Ahead of a travelling round blade we need a guard that also houses its sharpener. Angles run about the blade's axis: 0° back, 90° up, 180° forward.

- Blade 110 × 1.2 mm; axis 50 mm above the table.
- The gear case's face lies 6.8 mm behind the blade's rear face. It has M4 threads at radius 42 mm, 132° and 154°.
- Lower end about 25 mm above the table, or about 50 mm for thick goods, changed with a hex key.
- A sheet shoe slides round the guard's outside. It needs a 3 mm peg and a press-in M3 insert (4 mm hole).
- Sharpener: a 16 mm stone, held by an M3 screw from in front, on a 6 mm flatted plunger with a 10 mm button. It is pushed from behind, 12° off the blade's axis, onto the rim near 163°, and moves up to 3 mm. A spring 7.8 mm across, under the button, brings it back.
- A hand may be pressed against it with 130 N.

300 a year.

The slanting sharpener bore, the stone's chamber and the insert hole in the rim's outside would need a mould with slides. At 300 a year sintered PA12 gives them without tools.

A rim from radius 57 to 69 mm runs ahead of the blade, 2 mm off its edge and 14 mm deep. A 4 mm web joins it to the gear case. The web has three countersunk holes 22° apart, of which two are used. Moving on by one hole lifts the lower end from 24 to 50 mm above the table. The blade covers these screws, 2.8 mm in front of the web, so a hex key alone doesn't do it: the mains plug must be out and the blade off first, which takes a 13 mm spanner for its nut and a 4 mm hex key to hold the spindle, and the manual must say so. Reshaping this one piece alone doesn't cure that: the gear case's threads lie 13 mm inside the blade's edge. So the change with a hex key is not met, and the lead engineer has to choose: accept the change with the blade off; have a 3.5 mm hole for the key made in the blade at radius 42 mm, and the web's three holes joined by a 4.5 mm slot; or have the gear case drilled through, close beside the worm's bore, for screws from behind into nuts in the guard. With the slot the screws stay in their threads: backed off 2.4 mm, they leave their countersinks, still about 0.5 mm clear of the blade, and the guard slides round under their heads. Whether yarn catches in the blade's hole would have to be tried.

The plunger's boss, 15 mm across, stands behind the rim, square to the blade's bevel. Its bore has a flat, about 0.13 mm clear of the plunger's, so the plunger can't turn with the stone. The chamber leaves a 1.7 mm skin in front of the stone's outer half. The 6.6 mm way for the stone's screw only notches the skin's inner edge, about 1.5 mm deep.

Peg and insert hole sit on the rim's outside, in line for the shoe's slot. The chamber is the weakest place; 130 N there is still to be tested.

The model, in CadQuery:

```python
"""Guard. A crescent before the blade's leading edge, with a peg and an insert for its shoe, and the sharpener's boss.

Drawn in the axes of the head, which leans by 30 degrees: angles here are 30 more than the brief's.
The origin lies on the blade's axis, Y runs back along it, and the gear case's face is at y = -3.
"""

from math import cos, radians, sin, sqrt, tan
import cadquery as cq

CLEARANCE = {3: 3.4, 4: 4.5, 5: 5.5, 6: 6.6, 8: 9, 10: 11}  # ISO 273, medium
SINK = {3: 6.9, 4: 9.2, 5: 11.4}  # for ISO 10642 heads


def polar(r, angle):
    return r * cos(radians(angle)), r * sin(radians(angle))


BLADE_D = 110
BLADE_FRONT = -11
BLADE_BEVEL = 12
STANDARD_BACK = -3
GUARD_LIFT = 22  # degrees: on its other pair of holes the guard stands 50 mm above the table, for the thickest goods
GUARD_PLACES = [polar(42, 162 + k * GUARD_LIFT) for k in range(3)]
GUARD_RS, GUARD_ANGLES, GUARD_FRONT, GUARD_WEB_R, GUARD_WEB_T = (57, 69), (153, 232), -17, 34, 4
GUARD_WEB_Y = STANDARD_BACK - GUARD_WEB_T
SHOE_T = 1.5
SHOE_YS = (GUARD_FRONT, STANDARD_BACK)
SHOE_SCREW_ANGLE = 208
SHOE_PEG_ANGLE = 219
SHOE_PEG = 3
SHARPENER_ANGLE, SHARPENER_R, SHARPENER_ASIDE = 193, 56, 5
SHARPENER_RESERVE = 1.5
STONE_D = 16
STONE_FLOOR = 5.4
STONE_ROOM = 1.2
PLUNGER_D = 6
PLUNGER_FLAT = 2.4
BUTTON_D = 10
SHARPENER_BOSS, SHARPENER_SEAT, SHARPENER_FACE, SHARPENER_PLAY = 15, 15.5, 27, 0.25
SHARPENER_AXIS = cq.Plane(
    cq.Location((0, 0, 0), (0, 1, 0), -SHARPENER_ANGLE)
    * cq.Location((SHARPENER_R, BLADE_FRONT - (SHARPENER_R - BLADE_D / 2) * tan(radians(BLADE_BEVEL)), SHARPENER_ASIDE))
    * cq.Location((0, 0, 0), (0, 0, 1), -BLADE_BEVEL)
    * cq.Location((0, 0, 0), (1, 0, 0), -90)
)


def rod(plane, d, z0, z1):
    return cq.Workplane(plane).workplane(offset=z0).circle(d / 2).extrude(z1 - z0)


def on_rim(angle):
    """A seat on the guard's rim, under the shoe's slot."""
    x, z = polar(1, angle)
    return cq.Plane(origin=(x * GUARD_RS[1], sum(SHOE_YS) / 2, z * GUARD_RS[1]), normal=(x, 0, z))


stone_at, front = SHARPENER_AXIS.origin, -SHARPENER_RESERVE - 0.5
r_in, r_out = GUARD_RS
x, z = polar(1, GUARD_ANGLES[0])

# The section (r, y), revolved about the blade's axis; angles count from x toward z
guard = (
    cq.Workplane(cq.Plane(origin=(0, 0, 0), xDir=(x, 0, z), normal=(-z, 0, x)))
    .moveTo(GUARD_WEB_R, STANDARD_BACK)
    .lineTo(GUARD_WEB_R, GUARD_WEB_Y)
    .lineTo(r_in, GUARD_WEB_Y)
    .lineTo(r_in, GUARD_FRONT + 1)
    .tangentArcPoint((r_in + 1, GUARD_FRONT), relative=False)
    .lineTo(r_out - 4, GUARD_FRONT)
    .tangentArcPoint((r_out, GUARD_FRONT + 4), relative=False)
    .lineTo(r_out, STANDARD_BACK - 2)
    .tangentArcPoint((r_out - 2, STANDARD_BACK), relative=False)
    .close()
    .revolve(GUARD_ANGLES[1] - GUARD_ANGLES[0], (0, 0, 0), (0, -1, 0))
)

guard = (
    guard
    .union(rod(on_rim(SHOE_PEG_ANGLE), SHOE_PEG, -1, SHOE_T - 0.2))
    .cut(rod(on_rim(SHOE_SCREW_ANGLE), 4, -5.5, 0))
    .union(rod(SHARPENER_AXIS, SHARPENER_BOSS, STONE_FLOOR, SHARPENER_FACE))
    .cut(rod(SHARPENER_AXIS, STONE_D + STONE_ROOM, front, STONE_FLOOR))
    .cut(rod(SHARPENER_AXIS, CLEARANCE[6], GUARD_FRONT - BLADE_FRONT - 3, front))  # for the stone's screw
    .cut(rod(SHARPENER_AXIS, BUTTON_D + SHARPENER_PLAY, SHARPENER_SEAT, SHARPENER_FACE))
)

stone_room = (
    cq.Workplane("XZ", origin=(stone_at.x, GUARD_WEB_Y, stone_at.z))
    .circle(STONE_D / 2 + STONE_ROOM)
    .extrude(GUARD_WEB_Y - GUARD_FRONT - 1.7)
)

plunger_r = (PLUNGER_D + SHARPENER_PLAY) / 2
flat = PLUNGER_FLAT + SHARPENER_PLAY / 2
half_flat = sqrt(plunger_r**2 - flat**2)
plunger_hole = (
    cq.Workplane(SHARPENER_AXIS)
    .moveTo(flat, half_flat)
    .threePointArc((-plunger_r, 0), (flat, -half_flat))
    .close()
    .extrude(SHARPENER_SEAT)
)

guard = (
    guard
    .cut(stone_room)
    .cut(plunger_hole)
    .copyWorkplane(cq.Workplane("XZ", origin=(0, GUARD_WEB_Y, 0)))
    .pushPoints(GUARD_PLACES)
    .cskHole(CLEARANCE[4], SINK[4], 90, depth=GUARD_WEB_T)
)

result = guard
```
